Electronics sit directly below a robot's disinfectant tank. Design the tray that catches every drip between them and leads it to a hose; 200 a year.

Coordinates: the mast's axis, y toward the nose; z = 0 on the shelf that carries tray and tank. The tank is 260 wide, with its flat tail at y = -100 and a round nose of radius 202 about the axis. Its upright corners and the lower edges of its sides are rounded by 10 mm, the lower edges of tail and nose by 14 mm. It weighs up to 18 kg full, and the tray must keep it from shifting. Three fittings stand out of its tail at x = -95, -20 and 60; their 33 mm flanges start at z = 23.5. Valve, pump and all their tube joints hang above the area x = -95 to 105, as far back as y = -165. The shelf ends at y = -103. The hose drops straight down at (-56, -152). Posts leave ±140 at the sides, and door cables begin at y = -185.

The tray must hold the tank closely in front and spread under the pump behind, in one piece without a joint that could leak. Vacuum-formed ABS does that over a single cheap tool, which suits 200 a year.

The inside is 262 mm wide at the floor, which leaves 1 mm on each side of the tank. As the walls lean out and the tank's lower edges are round, it can shift by about 1.5 mm to each side and 2 mm forward or back before it meets them. Behind the tank it narrows to 220 mm and runs on to y = -178. The two shoulders where it narrows stop the tank from sliding back, and the sides and nose locate it elsewhere. The front wall is straight with 60 mm corners: it meets the tank's round nose in the middle, and stands up to 19 mm off it on both sides of that.

The walls are 20 mm high inside. With the 2.65 mm floor the rim comes to 22.65, just under the fittings' flanges. Walls lean out by 5 degrees so that the sheet leaves the tool, and the floor's edge is rounded by 6 mm inside so that it doesn't thin there. At the rim the tray is still 4.6 mm clear of the posts on each side.

A 12 mm hole at (-56, -152) takes the hose's tail. It lies behind the shelf's edge, so the hose falls freely.

The model, in build123d:

```python
"""Drip tray. Here z = 0 is the top of its floor, 2.65 above the shelf."""

import math
from build123d import *

TRAY_WALL, TRAY_H, TRAY_DRAFT, TRAY_PLAY, TRAY_NOSE_R = 2.65, 20, 5, 1, 60
TRAY_TAIL, TRAY_TAIL_HALF, TRAY_WAIST_R = -178, 110, 8  # the tray runs on under the tank's ports, the valve and the pump
GUTTER_XY = (-56, -152)
GUTTER_D = 12
TANK_R = 202
TANK_HALF = 130
TANK_TAIL = -100
TANK_EDGE = 14
UP = (Align.CENTER, Align.CENTER, Align.MIN)
CUT = Mode.SUBTRACT


def sin(a):
    return math.sin(math.radians(a))


def cos(a):
    return math.cos(math.radians(a))


def disc(d, z0, z1, mode=Mode.ADD):
    """A cylinder about z, from z0 to z1."""
    with Locations((0, 0, min(z0, z1))):
        Cylinder(d / 2, abs(z1 - z0), align=UP, mode=mode)


def tray_form(out, height):
    """The room inside the tray, grown by out; its floor is on z = -out."""
    with BuildPart() as form:
        with BuildSketch(Plane.XY.offset(-out)) as plan:
            side, tail, nose = TANK_HALF + TRAY_PLAY, TANK_TAIL - TRAY_PLAY, TANK_R + TRAY_PLAY
            half = [(TRAY_TAIL_HALF, TRAY_TAIL), (TRAY_TAIL_HALF, tail), (side, tail), (side, nose)]  # the shoulders locate the tank
            Polygon(*half, *[(-x, y) for x, y in half[::-1]], align=None)
            for (x, y), radius in zip(half, (2 * TANK_EDGE, TRAY_WAIST_R, TANK_EDGE - 2, TRAY_NOSE_R)):
                fillet([v for v in plan.vertices() if math.dist((abs(v.X), v.Y), (x, y)) < 0.01], radius)
            if out:
                offset(amount=out * (1 - sin(TRAY_DRAFT)) / cos(TRAY_DRAFT))
        extrude(amount=height + out, taper=-TRAY_DRAFT)
        fillet(form.edges().group_by(Axis.Z)[0], 6 + out)
    return form.part


with BuildPart() as tray:
    add(tray_form(TRAY_WALL, TRAY_H))
    add(tray_form(0, TRAY_H + 1), mode=CUT)
    with Locations(GUTTER_XY):
        disc(GUTTER_D, 1, -TRAY_WALL, CUT)

result = tray.part
```
